A hinged cover shuts the mouth of a satellite's lens hood until it is in orbit. This part carries the fixed half of the hinge on the hood.

- The hood is a 5052 aluminium tube, 720 mm outside, with a 3 mm wall. A flat lip, 8 mm thick and 750 mm outside, is welded to its end. Measure from the hood's axis and from the lip's outer face, which is the mouth.
- The hinge's axis is tangential, 450 mm from the hood's axis and 28 mm behind the mouth.
- Two hinge lugs stand 120 mm to either side of the hinge's middle. Their feet bear on a plane 56 mm behind the mouth.
- Each lug has two M6 screws, 38 and 60 mm inward from the hinge's axis, which come from the mouth's side and reach 8 mm past the foot.
- The hinge's motor puts up to 25 N m on one lug.
- It works in vacuum and sunlight. One is needed a year.

The job is to bring 25 N m from one lug into a wall only 3 mm thick, so the joint to the hood should be long. I cut a flat plate from 12 mm aluminium 5052-H32 by laser and weld it on, as it is the hood's own alloy.

Its inner edge is an arc of 360.05 mm radius, which leaves 0.05 mm for fit-up. The plate is 290 mm wide, 25 mm beyond each lug's middle, and that gives about 300 mm of weld. Even if a strip 50 mm wide took all the torque, it would see 25,000 / (50 x 12² / 6) = 21 MPa. The wall is the weak section. The same strip of it, with half the torque going each way from the seam, would see 12,500 / (50 x 3² / 6) = 167 MPa and yield, so the stiff plate has to spread the torque. Along the whole weld the wall sees 12,500 / (300 x 3² / 6) = 28 MPa on average, and even twice that beside the driven lug stays under the 65 MPa at which 5052 softened by welding may yield.

Four M6 threads go right through. The screws use 8 mm of the 12 mm, so they never bottom. The outer edge stops at 445 mm, 5 mm short of the hinge's axis, with its corners rounded to 15 mm.

The model, in FreeCAD:

```python
"""Cover shelf. The origin is on the hood's axis and x points to the hinge. z = 0 is the face that the lugs bear on, 56 mm behind the mouth, and z points away from the mouth."""

import FreeCAD as App
import Part
from FreeCAD import Vector

FIT_UP = 0.05  # gap at a seam before it is welded
HOOD_R = 360
LUG_BOLTS = (38, 60)
SHELF_T = 12
COVER_HINGE_R = 450
COVER_STATIONS = (-120, 120)
FOLD_GAP = 5


def drill(piece, d, places):
    """Holes right through the piece."""
    box = piece.BoundBox
    holes = [Part.makeCylinder(d / 2, box.ZLength + 2, Vector(p.x, p.y, box.ZMin - 1)) for p in places]
    return piece.cut(holes)


def ledge(radius, reach, width, t):
    """A level plate that is welded to the outside of a round wall; the origin is on the wall's axis."""
    plate = Part.makeBox(reach - radius / 2, width, t, Vector(radius / 2, -width / 2, 0))
    corners = [e for e in plate.Edges
               if abs(e.CenterOfMass.x - reach) < 0.01 and abs(e.CenterOfMass.z - t / 2) < 0.01]
    plate = plate.makeFillet(15, corners)
    # the cylinder's seam is turned away from the plate
    wall = Part.makeCylinder(radius + FIT_UP, t + 2, Vector(0, 0, -1))
    wall.rotate(Vector(0, 0, 0), Vector(0, 0, 1), 180)
    return plate.cut(wall)


def lug_holes(hinge_r, stations):
    return [Vector(hinge_r - x, y, 0) for y in stations for x in LUG_BOLTS]


radius = HOOD_R
hinge_r = COVER_HINGE_R
stations = COVER_STATIONS

shelf = ledge(radius, hinge_r - FOLD_GAP, 2 * stations[-1] + 50, SHELF_T)
shelf = drill(shelf, 6, lug_holes(hinge_r, stations))

result = shelf.removeSplitter()
Part.show(result)
```
